At each end of a row of electrode plates in a plasma-coating boat, the last two plate ears stand 24.5 mm apart, and this part fills the space between them and carries current across. Measured from the ears' tips and their common top edge, the inner ear is straight for 43 mm and the outer one for 38 mm; the inner one is 35 mm high and the outer one only 17 mm, and the part is to meet each over its own height, while two 8 mm rods, one of them alumina, cross 10 and 32 mm from the tips, 10 mm below the top, and pull 150 N each. The joint must stay tight from 20 to 550 °C, in 2 mbar of silane and ammonia plasma and through cleaning in hydrofluoric acid, with no metal; 2,000 are needed a year.

The part is a conducting spacer between two ears of unequal height. Graphite carries the current and bears the acid, and it mills easily. The grade has to grow like the alumina rod: common graphite, at 4.5 against 7.6 µm/m K, would fall short by 24.5 mm x 3.1 µm/m K x 530 K = 0.04 mm when hot. I take a grade growing 7.6.

The block is 24.5 mm thick along the rods and 42 mm long, which leaves 5.8 mm of wall between each 8.4 mm rod hole and the end beside it. The inner face is the full 35 mm high. The outer side is a nose 17 mm high and 6.9 mm thick, and a bevel 30° from upright joins it to the underside.

The nose bears on about 600 mm², so the two rods press it with 300 / 600 = 0.5 MPa. That is light enough to accept the 2.8 mm wall left under its holes.

The part in FreeCAD (millimetres):

```python
"""Narrow bevelled block.

The origin is the middle of the full 35 mm high bar; x runs along the rods towards the outer ear, and z is up.
The ears' top edge is at z = 17.5 and their tips are at y = 21 (or -21, as the block is the same both ways).
"""

from math import radians, tan

import FreeCAD as App
import Part
from FreeCAD import Vector

PLATE_T = 2.5
GAP = 11
PITCH = PLATE_T + GAP
EDGE = 10
EAR_H = 35
NOTCHED_H = 17
ROW_STEP = 105
LOWER, UPPER = EAR_H / 2, EAR_H / 2 + ROW_STEP  # middles of the two rows of ears
ROD_STEP = 22
ROD_HOLE = 8.4
BLOCK_L = ROD_STEP + 2 * EDGE
SMALL_R = 2
BLOCK_W = 2 * PITCH - PLATE_T
ROD_Z = {LOWER: EDGE - EAR_H / 2, UPPER: EAR_H / 2 - EDGE}
BEVEL_X = -5
BEVEL_ANGLE = 30
SHOULDER_X = BEVEL_X + (EAR_H - NOTCHED_H) * tan(radians(BEVEL_ANGLE))
SHOULDER_Z = EAR_H / 2 - NOTCHED_H


def rounded_bar(x, z, width, height, radius):
    """A bar along x from its low end at x, z, with its four edges along x rounded."""
    bar = Part.makeBox(width, BLOCK_L, height, Vector(x, -BLOCK_L / 2, z))
    long_edges = [e for e in bar.Edges if abs(e.CenterOfMass.x - (x + width / 2)) < 1e-6]
    return bar.makeFillet(radius, long_edges)


def block(width, radius, row):
    """A rounded bar along x, with holes for the two rods."""
    bar = rounded_bar(-width / 2, -EAR_H / 2, width, EAR_H, radius)
    holes = [
        Part.makeCylinder(ROD_HOLE / 2, width + 2, Vector(-width / 2 - 1, y, ROD_Z[row]), Vector(1, 0, 0))
        for y in (-ROD_STEP / 2, ROD_STEP / 2)
    ]
    return bar.cut(holes)


width = BLOCK_W

piece = block(width, SMALL_R, UPPER)

# the notch under the shoulder
notch = Part.makeBox(
    width, BLOCK_L, EAR_H - NOTCHED_H / 2, Vector(SHOULDER_X, -BLOCK_L / 2, -EAR_H / 2)
)
notch = notch.cut(
    rounded_bar(SHOULDER_X, SHOULDER_Z, width, NOTCHED_H, SMALL_R)  # its radii end square at the bevel
)
piece = piece.cut(notch)

# the bevel
corners = [(BEVEL_X, -EAR_H / 2), (SHOULDER_X, -EAR_H / 2), (SHOULDER_X, SHOULDER_Z)]
points = [Vector(x, -BLOCK_L / 2, z) for x, z in corners]
bevel = Part.Face(Part.makePolygon(points + points[:1])).extrude(Vector(0, BLOCK_L, 0))
piece = piece.cut(bevel)

result = piece
Part.show(result)
```
